From a servo motor's mounting face at z = 0, this shaft reaches out to +30 with a 14 h6 end for a 5 x 5 x 22 key and an M4 screw, and carries 1.91 N m, 245 N across it at +15 and 74 N along it either way. Inside, it runs in a bearing of 15 mm bore from -12 to -3, which must hold it both ways, and one of 10 mm bore from -58.5 to -50.5; a lip seal for 15 mm runs on it from -1.4 to 2.6, and the rotor pack, with a 13 mm bore, sits from -44.8 to -17.8. Behind -60.7 it enters the 8 H7 bore of an encoder hub, 4.9 mm deep and held by an M3 set screw at -63.2, at 3,000 rpm and 20,000 shafts a year.

C45 is turned from bar, hardened where the seal runs and ground at the fits. The diameters fall toward the rear from a collar of 18.5 mm, so rotor pack, rear bearing and hub each slide over smaller steps to their own seat.

The collar ends at -12 and stops the front bearing. A circlip groove, 14.3 mm in diameter and starting at -3, holds it the other way. The 15 mm seat runs on to +3.7 as the seal's track, and a bevel then takes it down to 14 at +4.2.

The rotor's seat is 13.04 mm, a press fit. It is also the most stressed place: the rear bearing's 117 N at 36.7 mm gives 4.3 N m, or 20 MPa, which is low for C45. The keyway is 4.97 mm wide and open at the tip, with its floor 4 mm from the axis. A flat on the 7.98 mm stub takes the set screw.

The part in OpenSCAD (millimetres):

```openscad
// Shaft, with z = 0 at its rear end; the motor's mounting face is at z = 65.4.

$fn = 96;
eps = 0.01;

LEAD_IN = 0.4;
COVER_H = 19.4;
GASKET_GAP = 0.8;
PLATE_T = 3.5;
HOUSING_L = 43.3;
FLANGE_H = 12;
PLATE_Z = COVER_H + GASKET_GAP;
HOUSING_Z = PLATE_Z + PLATE_T;
FACE_Z = HOUSING_Z + HOUSING_L + FLANGE_H;
FRONT_BEARING = [15, 32, 9];
BEARING_DEPTH = 3;
SHEET_T = 0.5;
SHEETS = 48;
STACK_Z = 35.7;
STACK_L = SHEETS * SHEET_T;
CORE_SEAT = 13;
CORE_FIT = 0.04;
BALANCE_T = 1.52;
SHAFT_D = 14;
SHAFT_OUT = 30;
SHAFT_CHAMFER = 0.6;
TRACK_OUT = 4.2;
KEY_W = 5;
KEY_L = 22;
KEY_FLOOR = 4;
KEY_SET_BACK = 0.5;
KEY_EDGE = 0.4;
KEYWAY_W = KEY_W - 0.03;  // P9
END_THREAD = 4;
END_THREAD_L = 15;
END_DRILL_L = 18;
END_CENTRE_D = 6;
CIRCLIP_GROOVE_D = 14.3;
CIRCLIP_GROOVE_W = 1.1;
COLLAR_D = 18.5;
NECK_D = 12.4;
NECK_L = 4.5;
STUB_D = 8;
STUB_L = 4.7;
STUB_FLAT = 3.5;
STUB_PLAY = 0.02;
REAR_CENTRE_D = 2.5;
REAR_BEARING = [10, 26, 8];
LAND_H = 2.7;
WASHER_FLOOR = -1;
WASHER_GAP = 1.3;
LAND_Z = PLATE_Z - LAND_H;
REAR_BEARING_Z = PLATE_Z + WASHER_FLOOR + WASHER_GAP;
STUB_Z = LAND_Z + 0.8;
SHAFT_Z = STUB_Z - STUB_L;

function slope(angle, height) = height * tan(angle);

// A blind tapped hole from z = 0 downward; point is the slope of its floor.
module tapped(size, pitch, thread_l, drill_l, point = 20) {
    core = (size - pitch) / 2;
    rotate_extrude()
        polygon([
            [0, -drill_l - slope(point, core)],
            [core, -drill_l],
            [core, -thread_l],
            [size / 2, -thread_l],
            [size / 2, eps],
            [0, eps]
        ]);
}

// A 60 degree centre from z = 0 downward, d wide at its mouth.
module centre(d) {
    h = d / 2 / tan(30);
    translate([0, 0, -h])
        cylinder(h = h + eps, r1 = 0, r2 = slope(30, h + eps));
}

// Diameter and upper end of each step of the shaft, from its rear end.
function shaft_steps() = [
    for (s = [
        [STUB_D - STUB_PLAY, STUB_Z],
        [REAR_BEARING[0], REAR_BEARING_Z + REAR_BEARING[2]],
        [NECK_D, REAR_BEARING_Z + REAR_BEARING[2] + NECK_L],
        [CORE_SEAT + CORE_FIT, STACK_Z + STACK_L + BALANCE_T],
        [COLLAR_D, FACE_Z - BEARING_DEPTH - FRONT_BEARING[2]],
        [FRONT_BEARING[0], FACE_Z + TRACK_OUT],
        [SHAFT_D, FACE_Z + SHAFT_OUT]
    ]) [s[0], s[1] - SHAFT_Z]
];

// Corners (radius, height) where a step of radius r ends at z and one of r2 follows.
function shoulder(r, r2, z, c = 0.3) =
    abs(r2 - r) <= 0.5
        ? (r2 > r ? [[r, z], [r2, z + r2 - r]] : [[r, z - r + r2], [r2, z]])
        : (r2 > r ? [[r, z], [r2 - c, z], [r2, z + c]] : [[r, z - c], [r - c, z], [r2, z]]);

// The steps as corners (radius, height), with a lead-in on every outer edge.
function shaft_contour() =
    let (steps = shaft_steps(), last = len(steps) - 1)
    concat(
        [[steps[0][0] / 2 - LEAD_IN, 0], [steps[0][0] / 2, LEAD_IN]],
        [for (i = [0 : last - 1])
            each shoulder(steps[i][0] / 2, steps[i + 1][0] / 2, steps[i][1])],
        [[SHAFT_D / 2, steps[last][1] - SHAFT_CHAMFER],
         [SHAFT_D / 2 - SHAFT_CHAMFER, steps[last][1]]]
    );

SHAFT_L = FACE_Z + SHAFT_OUT - SHAFT_Z;
CIRCLIP_Z = FACE_Z - BEARING_DEPTH;
KEY_Z = FACE_Z + SHAFT_OUT - KEY_SET_BACK - KEY_L;

// One round end of the keyway, standing on its floor, with the floor's edge rounded.
module keyway_end() {
    r = KEYWAY_W / 2;
    f = KEY_EDGE - 0.02;
    rotate_extrude()
        polygon(concat(
            [[0, 0]],
            [for (a = [0 : 7.5 : 90]) [r - f + f * sin(a), f - f * cos(a)]],
            [[r, KEY_W], [0, KEY_W]]
        ));
}

module keyway() {
    hull()
        for (z = [KEYWAY_W / 2, 2 * KEY_L - KEYWAY_W / 2])
            translate([KEY_FLOOR, 0, KEY_Z - SHAFT_Z + z])
                rotate([0, 90, 0])
                    keyway_end();
}

difference() {
    rotate_extrude()
        polygon(concat([[0, 0]], shaft_contour(), [[0, SHAFT_L]]));

    // Circlip groove
    translate([0, 0, CIRCLIP_Z - SHAFT_Z])
        linear_extrude(CIRCLIP_GROOVE_W)
            difference() {
                circle(d = COLLAR_D);
                circle(d = CIRCLIP_GROOVE_D);
            }

    // Keyway, open at the tip
    keyway();

    translate([0, 0, SHAFT_L]) {
        tapped(END_THREAD, 0.7, END_THREAD_L, END_DRILL_L);
        centre(END_CENTRE_D);
    }

    mirror([0, 0, 1])
        centre(REAR_CENTRE_D);  // centre for grinding

    // Flat for the magnet hub's set screw
    translate([STUB_FLAT, -STUB_D / 2, -eps])
        cube([2, STUB_D, STUB_L - 0.5 + eps]);
}
```
